Between a lithium-ion pack and the floor of its folded metal case there has to be a cushion. The robot that carries the case bumps over thresholds.

- Case: 156 × 304 mm outside, 1.9 mm sheet, 2 mm inside bend radius along all four floor edges.
- Sealant fills a 4.9 mm square at each floor corner, measured from the case's outside.
- Pack: 142 × 246 × 71 mm, 5.6 kg. A rubber frame round its foot rests on the cushion too and reaches nearly to the walls.
- Floor to lid is 82.2 mm inside; springy buffers above the pack need 8 mm of it.
- Shock: 3 g, about 165 N.
- The cushion must lie flat and stay put.
- 300 a year.

Height comes first: 82.2 − 71 − 8 leaves 3.2 mm, so a 3 mm sheet fits.

Foam suits the load. The pack's weight puts 55 N on 142 × 246 mm, or 1.6 kPa, and a 3 g shock brings about 5 kPa; the buffers' push comes on top. A harder sheet would pass the knocks straight on to the cells.

In plan the pad covers the whole flat floor, so that it also carries the frame. The floor is 152.2 × 300.2 mm inside, less the 2 mm radius on every side. The pad is therefore 148 × 296 mm and doesn't climb the bends, which would tilt the pack. Corners of 6 mm radius keep it off the sealant.

It is stamped from sheet with a steel-rule die, a cheap tool for a plain outline, and glued to the floor. There are no holes, so it can't be laid the wrong way round.

CAD program (OpenSCAD, mm):

```openscad
// Cell pad.

$fn = 96;

BATTERY = [156, 304, 86];
CELL_PAD_T = 3;

length = BATTERY[0] - 8;
width = BATTERY[1] - 8;
thickness = CELL_PAD_T;
radius = 6;

module window(x, y, radius) {
    translate([x[0] + radius, y[0] + radius])
        offset(r = radius)
            square([x[1] - x[0] - 2 * radius, y[1] - y[0] - 2 * radius]);
}

linear_extrude(height = thickness)
    window([-length / 2, length / 2], [-width / 2, width / 2], radius);
```
